About 1.12 million of these a year are stacked into the cores of eight-pole servo rotors, two rows of 14.28 mm each, that carry the magnets and pass 2.5 N m to the shaft at up to 6000 rpm. The shaft is 16.03 mm in diameter, with a keyway 3 mm wide whose floor lies 6.8 mm from the axis. Each magnet is 9.1 mm wide, flat-backed, 2.7 mm thick in the middle and 1.5 at its edges; it sits on 0.05 mm of glue and must leave 0.08 mm inside a sleeve of 29.6 mm bore, and the second row must stand 7.5° round from the first to cancel cogging.

Stacking the core from sheet lets one die set every magnet's place. I use 0.5 mm M400-50A, 28 sheets a row with 0.01 mm of bonding varnish between them.

The sleeve fixes the flats: 14.8 - 0.08 - 2.7 - 0.05 = 11.97 mm from the axis. Between them nibs stand about 0.8 mm high, below the magnets' 1.5 mm edges, and leave 9.2 mm for each 9.1 mm magnet. No fixture is needed to space them.

The key stands 3.75° off the middle of a flat. Turning the sheet over puts it 3.75° off the other way, so one stamping gives both rows and the whole 7.5°.

The bore is 16.0 mm, a 0.03 mm press on the shaft. The 2.94 mm key stops 0.2 mm above the keyway's floor. If it took all the torque, each sheet would carry 6 N, or 4 MPa of shear. Bore and outline are cut in one stroke, so they run true, and the corners are rounded by 0.15 mm for the punch. At the key's root, in a plain bore, this rounding would foul the sharp edges of the shaft's keyway by about 0.07 mm on each side. So the bore has a notch on each side of the key, 0.6 mm wide, with its floor 8.2 mm from the axis. The rounding there starts at 8.05 mm and the keyway's edges end at 7.87, which leaves 0.18 mm, and the shaft needs no chamfer. The same punch cuts the notches.

The part in OpenSCAD (millimetres):

```openscad
// Rotor core lamination. Nibs place the magnets. The key stands half the stagger off a pole, so the second row is the first turned over.

$fn = 96;

POLES = 8; STAGGER = 7.5;
ROTOR_D = 30; SLEEVE_T = 0.2; SLEEVE_PLAY = 0.08; GLUE_LINE = 0.05;  // the last two on the radius
CORE_SHEET = 0.5;
CORE_BORE = 16;
MAGNET_T = 2.7;
MAGNET_W = 9.1;
MAGNET_PLAY = 0.1;
NIB_H = 0.6; PUNCH_R = 0.15;
TAB_W = 3; TAB_PLAY = 0.06; TAB_FLOOR = 6.8;  // the core's key, in its keyway
RELIEF_W = 0.6; RELIEF_DEEP = 0.2;  // notches beside the key, which keep its rounded root off the keyway's edges
CORE_FLAT = ROTOR_D / 2 - SLEEVE_T - SLEEVE_PLAY - MAGNET_T - GLUE_LINE;

module outline() {
    notches_w = TAB_W - TAB_PLAY + 2 * RELIEF_W;
    key_w = TAB_W - TAB_PLAY;

    difference() {
        circle(CORE_FLAT / cos(180 / POLES) + NIB_H, $fn = 360);
        for (i = [0 : POLES - 1])
            rotate(90 + STAGGER / 2 + i * 360 / POLES)
                translate([CORE_FLAT, -(MAGNET_W + MAGNET_PLAY) / 2])
                    square([MAGNET_T, MAGNET_W + MAGNET_PLAY]);
        circle(CORE_BORE / 2, $fn = 360);
        // both notches in one; the key then fills the middle
        translate([-notches_w / 2, CORE_BORE / 2 + RELIEF_DEEP - TAB_W])
            square([notches_w, TAB_W]);
    }
    translate([-key_w / 2, TAB_FLOOR + 0.2])
        square([key_w, TAB_W]);
}

// rounds the inner corners, then the outer ones
module punched(r) {
    offset(r = r) offset(delta = -r)
        offset(r = -r) offset(delta = r)
            children();
}

linear_extrude(CORE_SHEET)
    punched(PUNCH_R)
        outline();
```
